This part joins a rover's suspension pivot to its body frame, one on each side, 80 a year. Take the pivot axis as datum.

The frame behind it has two uprights, 20 mm wide, centred 70 mm fore and aft of the axis. A top rail, 20 mm high, is centred 80 mm above it. All have a 6 mm slot along the middle of their outer face for M5 nuts.

Two bearing mounts, each 114 long and 76 high, clamp on from either side with four M8 bolts at ±45 and ±25 mm. Each mount has a locating spigot of 51.96 mm diameter, 2 mm long. The two bearings share one shaft, so the mounts must be in line.

Worst load: 633 N upward at the wheel, 160 mm outboard of this part, which makes about 100 N·m.

The bearings' alignment decides the design. Both spigots enter one 52 mm bore, finished to H7, so a single hole centres both mounts. The two spigots need 4 mm of depth together. A 5 mm plate leaves 1 mm between them.

I use 6061-T6, laser-cut to 160 × 130 mm, with the bore machined afterwards because a laser edge isn't true enough for a fit. The plate reaches the top of the rail and covers the full width of both uprights.

Nine M5 screws hold it: four down each side and one in the middle of the rail. The outer rows are 107 mm apart in height, so 100 N·m pulls on the lowest row with about 935 N, or 470 N a screw. That force bends the 13 mm of plate between mount and screw. Over a 35 mm strip it gives 42 MPa, which the alloy carries easily. The M8 holes are 9 mm, since the spigots do the locating.

The part in CadQuery (millimetres):

```python
"""Rocker plate."""

import cadquery as cq

CLEAR = {2.5: 2.7, 3: 3.4, 4: 4.5, 5: 5.5, 6: 6.6, 8: 9}  # clearance holes, ISO 273
PROFILE = 20
HALF_PROFILE = PROFILE / 2
PIVOT_Z = 357
TOP = PIVOT_Z + 90
UPRIGHT_Y = 70  # either side of the rocker pivot
PLATE = 5
ROCKER_PLATE_W, ROCKER_PLATE_H, ROCKER_PLATE_SCREWS = 160, 130, (10, 45, 80, 117)
PLATE_BORE = 52
MOUNT_BOLT = (45, 25)


def corners(x, y):
    return [(i * x, j * y) for i in (1, -1) for j in (1, -1)]


MOUNT_BOLTS = corners(*MOUNT_BOLT)
ROCKER_PLATE_HOLES = [(s * UPRIGHT_Y, TOP - PIVOT_Z - d) for s in (1, -1) for d in ROCKER_PLATE_SCREWS] + [(0, TOP - PIVOT_Z - HALF_PROFILE)]

plate = (
    cq.Workplane("XY")
    .center(0, TOP - PIVOT_Z - ROCKER_PLATE_H / 2)
    .rect(ROCKER_PLATE_W, ROCKER_PLATE_H)
    .extrude(PLATE)
    .edges("|Z")
    .fillet(1.5)
    .faces(">Z")
    .workplane(origin=(0, 0, PLATE))
    .pushPoints(ROCKER_PLATE_HOLES)
    .hole(CLEAR[5])
    .pushPoints(MOUNT_BOLTS)
    .hole(CLEAR[8])
    .pushPoints([(0, 0)])
    .hole(PLATE_BORE)
)

result = plate
```
